Each long side of a robot's control cabinet needs a removable cover that also wraps both corners. Measured from the cabinet's middle and the floor, it must finish flush with a top cover of 515 x 840 mm with 90 mm corners, whose underside is at 958.5 mm, and it starts above the base at 240 mm. At each end a flat bar, with its face 418.5 mm out, has M4 threads 141 mm to the side, at 266 and 936 mm high; the neighbouring end panel stops at 132.25 mm. Floor and top frame are plates of 511 x 836 mm with 88 mm corners. People lean on the cabinet and handle the cover in service. Two go on each robot, 100 a year.

A single sheet from end to end keeps the seams off the rounded corners, where they would be hard to line up. DC01 at 1.5 mm fills exactly the space between the bars' faces and the flush line, and it rolls well to the 90 mm outer radius.

The blank is laser-cut with its holes, rolled at both corners and powder-coated. It stands from 240.5 to 958.5 mm. When someone leans on it, its top and bottom give 0.5 mm and then bear on the edges of top frame and floor; between them the sheet may spring a little.

Its ends stop at 133.75 mm, which leaves a 1.5 mm seam to the end panel, over the bar. Four 4.5 mm holes take the M4 screws, all from the ends of the cabinet. The long edges have a 0.3 mm chamfer, because bare hands hold them when the skin comes off.

CAD program (build123d, mm):

```python
"""Side skin."""

import math
from build123d import *

CLEAR = {3: 3.4, 4: 4.5, 5: 5.5, 6: 6.6, 8: 9, 10: 11}
EDGE_BREAK = 0.3  # on the cut edges that a hand meets
BASE_H = 240
CABINET_W, CABINET_L, CABINET_H, CABINET_R, SKIN_T, SEAM_X, SEAM = 515, 840, 720, 90, 1.5, 133, 1.5
TOP_Z = BASE_H + CABINET_H
SKIN_LOW, SKIN_HIGH = BASE_H + 0.5, TOP_Z - SKIN_T
SKIN_SCREW_X, SKIN_SCREW_Z = 8, (BASE_H + 26, TOP_Z - 24)
Y = Vector(0, 1, 0)
CUT = Mode.SUBTRACT


def corners(points):
    """A closed outline (r, z) in which a third number breaks that corner by so much."""
    out = []
    for before, here, after in zip(points[-1:] + points[:-1], points, points[1:] + points[:1]):
        if len(here) == 2:
            out.append(tuple(here))
            continue
        for other in (before, after):
            far = math.dist(here[:2], other[:2])
            out.append(tuple(a + (b - a) * here[2] / far for a, b in zip(here[:2], other[:2])))
    return out


def section(points):
    """The half section of a round piece, to revolve about Z."""
    return Face(Wire.make_polygon([(r, 0, z) for r, z in corners(points)]))


def facing(origin, normal, x_dir=None):
    """A place whose z is the normal."""
    return Location(Plane(origin=origin, x_dir=x_dir, z_dir=normal) if x_dir else Plane(origin=origin, z_dir=normal))


def sink(places, steps):
    """Cuts one stepped hole (radius, depth) at each place."""
    tool = Solid.revolve(section([(0, 0.2), (steps[0][0], 0.2), *((r, -deep) for r, deep in steps), (0, -steps[-1][1])]), 360, Axis.Z)
    with Locations(*places):
        add(tool, mode=CUT)


def drilled(places, d, deep):
    sink(places, [(d / 2, deep)])


def cabinet_outline(inset):
    with BuildSketch() as outline:
        RectangleRounded(CABINET_W - 2 * inset, CABINET_L - 2 * inset, CABINET_R - inset)
    return outline.sketch


with BuildPart() as skin:
    with BuildSketch(Plane.XY.offset(SKIN_LOW)):
        add(cabinet_outline(0))
        add(cabinet_outline(SKIN_T), mode=CUT)
        split(bisect_by=Plane.YZ.offset(SEAM_X + SEAM / 2))
    extrude(amount=SKIN_HIGH - SKIN_LOW)
    chamfer(skin.edges().filter_by(lambda edge: edge.length > 2 * SKIN_T), EDGE_BREAK)
    drilled([facing((SEAM_X + SKIN_SCREW_X, side * CABINET_L / 2, z), Y * side) for side in (-1, 1) for z in SKIN_SCREW_Z], CLEAR[4], SKIN_T)

result = skin.part
```
